Design the driven wheel of a robot's shoulder joint, 40 a year. It turns 150 degrees in all, slowly, and holds 10 N m for minutes, 20 at the peak.

Its partner is a hardened and polished steel worm: single start, right-handed, module 2, pitch diameter 18, tip 22, root 13, lead 6.32, with its axis 33.15 from the wheel's. One turn of the worm must move the joint 15 degrees.

Measure z along the wheel's axis from the worm's middle. The shaft has a hexagon, 20.9 across flats, from z -7 to 17, and a shoulder of 23.5 at z -7. The shaft slides in after the wheel is in place, and the wheel mustn't creep along it. The greased room is 56 in diameter, from z -9.5 to 15.5, and open on one side for the wheel to enter.

Fifteen degrees a turn means 24 teeth. At the pitch radius of 24.15 the rated torque is 10 / 0.02415 = 414 N, nearly all on one tooth, so the contact has to be long. I throat the rim with a radius of 7 round the worm and let each gap wrap round the thread, which gives contact along lines instead of at a point.

Phosphor bronze runs well against hardened steel. The blank is turned with its throat. The gaps are then ball-milled one by one, which is affordable at 40 wheels a year and needs no special hob.

The rim is 54 in diameter, 1 inside the room's wall, and 14 wide. A hub of 36 adds 8 on one side and ends at z 15. A broached hexagon of 21 runs through both and carries the torque without a key. The wheel stands against the shaft's shoulder, and an M4 set screw through the hub, on a flat, keeps it there.

CAD program (build123d, mm):

```python
"""Worm wheel."""

import math
from collections import namedtuple
from functools import cache
from build123d import *

ADD = Mode.ADD
CUT = Mode.SUBTRACT
BOTH = (-1, 1)
Z = Vector(0, 0, 1)
Gear = namedtuple("Gear", "module teeth shift backlash")
WORM_WHEEL = Gear(2, 24, 0, 0.2)
WORM_D = 18
WHEEL_FACE = 14
WHEEL_HUB = (36, 8)
WHEEL_HEX = 21
LEAD_ANGLE = math.degrees(math.asin(WORM_WHEEL.module / WORM_D))
WORM_LEAD = math.pi * WORM_WHEEL.module / math.cos(math.radians(LEAD_ANGLE))
WORM_X = (WORM_D + WORM_LEAD * WORM_WHEEL.teeth / math.pi) / 2
WHEEL_D_OVER = 54


def rod(a, b, d, mode=ADD):
    a, b = Vector(a), Vector(b)
    with BuildSketch(Plane(a, z_dir=b - a)) as circle:
        Circle(d / 2)
    extrude(circle.sketch, amount=(b - a).length, mode=mode)


def bore(a, b, d):
    rod(a, b, d, CUT)


def both(half):
    return -half, half


def polar(r, angle):
    return r * math.cos(math.radians(angle)), r * math.sin(math.radians(angle))


def hexagon(flats):
    return [polar(flats / math.sqrt(3), 30 + 60 * k) for k in range(6)]


def spread(start, end, count):
    return tuple(start + (end - start) * k / (count - 1) for k in range(count))


WHEEL_SET_Z = WHEEL_FACE / 2 + WHEEL_HUB[1] / 2
THROAT_R, WORM_TIP_R, ROOT_CLEAR = WORM_D / 2 - WORM_WHEEL.module, WORM_D / 2 + WORM_WHEEL.module, 0.7


def mesh_point(side, z, u):
    """Where the wheel's flank, z from its middle plane, touches the worm's thread, u from the worm's axis."""
    r, flank = math.hypot(u, z), math.tan(math.radians(20))
    thread = side * (WORM_LEAD / 4 + WORM_WHEEL.backlash / 2 - (r - WORM_D / 2) * flank) + WORM_LEAD * math.atan2(z, u) / math.tau
    along = (u - WORM_D / 2) / (side * flank * u / r + WORM_LEAD * z / r ** 2 / math.tau)
    return Vector(WORM_X - u, along, z).rotate(Axis.Z, math.degrees((thread - along) / (WORM_X - WORM_D / 2)))


def wheel_gap(z):
    """The gap on +x between two teeth, so far from the middle plane: it wraps round the worm, and has a full round root."""
    tip = math.sqrt(WORM_TIP_R ** 2 - z ** 2)
    ends = {side: next(u for u in spread(tip, tip - 5, 251) if math.hypot(*tuple(mesh_point(side, z, u))[:2]) > WHEEL_D_OVER / 2 + 0.5) for side in BOTH}
    a, b = ([mesh_point(side, z, u) for u in spread(tip, ends[side], 5)] for side in BOTH)
    root = Vector(*polar(WORM_X - tip - ROOT_CLEAR, math.degrees(math.atan2((a[0] + b[0]).Y, (a[0] + b[0]).X))), z)
    round_root = Edge.make_three_point_arc(b[0], root, a[0]).positions(spread(0, 1, 7))
    return Wire([Edge.make_line(a[-1], b[-1]), *(Edge.make_spline(points, parameters=list(range(len(points)))) for points in (b[::-1], round_root, a))])


@cache
def make_worm_wheel():
    gap = Solid.make_loft([wheel_gap(z) for z in spread(*both(WHEEL_FACE / 2 + 0.2), 9)])
    with BuildPart() as wheel:
        Cylinder(WHEEL_D_OVER / 2, WHEEL_FACE)
        Torus(WORM_X, THROAT_R, mode=CUT)
        for first in (0, 1):
            add([Rot(0, 0, (k + 0.5) * 360 / WORM_WHEEL.teeth) * gap for k in range(first, WORM_WHEEL.teeth, 2)], mode=CUT)
        rod(Z * WHEEL_FACE / 2, Z * (WHEEL_FACE / 2 + WHEEL_HUB[1]), WHEEL_HUB[0])
        with BuildSketch():
            Polygon(*hexagon(WHEEL_HEX), align=None)
        extrude(amount=WHEEL_FACE / 2 + WHEEL_HUB[1], both=True, mode=CUT)
        bore((0, 0, WHEEL_SET_Z), (-WHEEL_HUB[0], 0, WHEEL_SET_Z), 4)
    return wheel.part


result = make_worm_wheel()
```
